Two rubber mounts under the alternator end of a generator's power unit need a beam across the base. Take the front mount's centre as datum. The second mount is 304 mm behind it. Each mount is held by two M8 bolts, 32 mm in front of and behind its centre, and its seat is 24 mm above a steel floor. Sills stand along both sides of the base, with their inner edges 112 mm in front of the datum and 391 mm behind it, level with the seat. In 3 g road shocks each mount presses down with about 1,200 N. The bolts are driven from above, with no access underneath once the base is built. The beam sits in road spray. 1,500 are needed a year.

I fold a channel from 4 mm S235, open side down: 60 mm wide, 24 mm high and 503 mm long, so it just fills the space between the sills. Its legs stand on the floor and are welded there, and its ends are welded to the sills.

The front mount, 112 mm from its sill, is the worse placed. With both mounts loaded that end carries 1,140 N, which gives 128 N·m. Through a bolt hole the channel alone then sees about 120 MPa, roughly half of yield, and the floor welded under it takes a share.

The four 9 mm holes get weld nuts on the underside, because no spanner reaches there later. The 20 mm of height inside leaves room for nuts and bolt ends. Laser and press brake do the whole piece without special tools. It is powder coated with the base after welding. Powder does not reach the inside, which floor and sills close off: the steel stays bare there, and with plain legs water that creeps in cannot drain. So each leg has a half-round notch of 5 mm radius in its lower edge, 20 mm from each end. The welds between legs and floor stop short of the notches, to keep them open. After coating, cavity wax is sprayed in through the notches, with the weld nuts still plugged.

The part in FreeCAD (millimetres):

```python
"""Cross member. Y runs back from the generator's front face, so the front mount's centre is at Y = 158; Z = 0 is the mounts' seat."""

import FreeCAD as App
import Part
from FreeCAD import Vector

W = 595
T, T_BASE, T_RAIL = 1.5, 2.5, 4  # sheet gauges, bent at a radius of one thickness
CROSS_W, CROSS_H = 60, 24
SILL_W = 42
WALL = T + T_BASE
MOUNT_EARS = 32
RAIL_Y = (185, 435)
MOUNT_Y = (RAIL_Y[0] - 27, RAIL_Y[1] + 27)
EAR_BOLTS = [(0, y + side * MOUNT_EARS) for y in MOUNT_Y for side in (-1, 1)]
NOTCH_R, NOTCH_END = 5, 20  # radius, and distance from the channel's ends
NOTCH_Y = (WALL + SILL_W + NOTCH_END, W - WALL - SILL_W - NOTCH_END)


def rounded_bar(width, height, radius):
    """A bar between the sills, standing on the flanges' lower edge, with its long top edges rounded."""
    bar = Part.makeBox(
        width, W - 2 * (WALL + SILL_W), height, Vector(-width / 2, WALL + SILL_W, -CROSS_H)
    )
    long_top_edges = [
        e
        for e in bar.Edges
        if e.BoundBox.YLength > 1 and e.CenterOfMass.z > -CROSS_H + height / 2
    ]
    return bar.makeFillet(radius, long_top_edges)


# Notches in the legs' lower edges let water out, and cavity wax in after coating; keep them clear of weld
notches = [
    Part.makeCylinder(NOTCH_R, 2 * CROSS_W, Vector(-CROSS_W, y, -CROSS_H), Vector(1, 0, 0))
    for y in NOTCH_Y
]

holes = [Part.makeCylinder(9 / 2, CROSS_H, Vector(x, y, -CROSS_H)) for x, y in EAR_BOLTS]

result = rounded_bar(CROSS_W, CROSS_H, 2 * T_RAIL)
result = result.cut(rounded_bar(CROSS_W - 2 * T_RAIL, CROSS_H - T_RAIL, T_RAIL))
for tool in notches + holes:
    result = result.cut(tool)

Part.show(result)
```
